On a sun tracker's head, a radiometer tube lies in two rings above a small bracket. Design the piece between rings and bracket. The datum is midway between the rings, under the tube's axis; x points to the drive and y along the tube.

- The bracket offers two ribs, from 26 to 36 mm either side in y, with M3 threads at x ±24, y ±31.
- The rings' feet are 42 mm wide and 14 mm long, centred at y ±48, with M4 threads at x ±16, screwed from below.
- A 2.5 mm cable drops into the bracket at x 19, y 0, through a grommet 9 mm across. It comes from the drive's side and is already in place when this piece goes on.
- The drive's disc begins at x 32.
- Load: 25 N from weight and gust.
- Outdoors; 200 a year.

All the mating faces are flat and parallel, so a flat plate does it: 5052 sheet, 3 mm thick, laser-cut and anodised, with no bend to upset the rings' alignment.

It measures 58 × 114 mm. That covers the rings' feet with 2 mm to spare at each end and stays 3 mm clear of the drive's disc. The rings overhang the M3 screws by 17 mm. With half of the 25 N at each end the bending is 12.5 × 17 = 213 Nmm, or about 2.8 MPa across the screw holes, so thickness is not critical for strength.

The cable is already there, so a closed hole won't do. A notch 12 mm wide runs in from the drive's edge to x 13 and clears the 9 mm grommet. Four 3.4 mm and four 4.5 mm holes take the screws, and their play lets the rings be lined up before tightening.

The model, in CadQuery:

```python
"""Deck."""

import cadquery as cq

CLEAR = {2.5: 2.9, 3: 3.4, 4: 4.5, 5: 5.5, 6: 6.6, 8: 9}
DECK_W, DECK_L, DECK_T, DECK_NOTCH = 58, 114, 3, 12
DECK_SCREWS = [(x, y) for x in (-24, 24) for y in (-31, 31)]
HEAD_CABLE_X = 19
RING_Y = 48
RING_SCREW_X = 16
RING_HOLES = [(-RING_SCREW_X, 0), (RING_SCREW_X, 0)]
RING_SCREWS = [(x, y) for y in (-RING_Y, RING_Y) for x, _ in RING_HOLES]

deck = (
    cq.Workplane("XY")
    .box(DECK_W, DECK_L, DECK_T, centered=(True, True, False))
    .edges("|Z")
    .fillet(4)
    .faces(">Z")
    .workplane(origin=(0, 0, 0))
    .pushPoints([(HEAD_CABLE_X + DECK_NOTCH, 0)])
    .slot2D(3 * DECK_NOTCH, DECK_NOTCH)
    .cutBlind(-DECK_T)
    .pushPoints(DECK_SCREWS)
    .hole(CLEAR[3])
    .pushPoints(RING_SCREWS)
    .hole(CLEAR[4])
)

result = deck
```
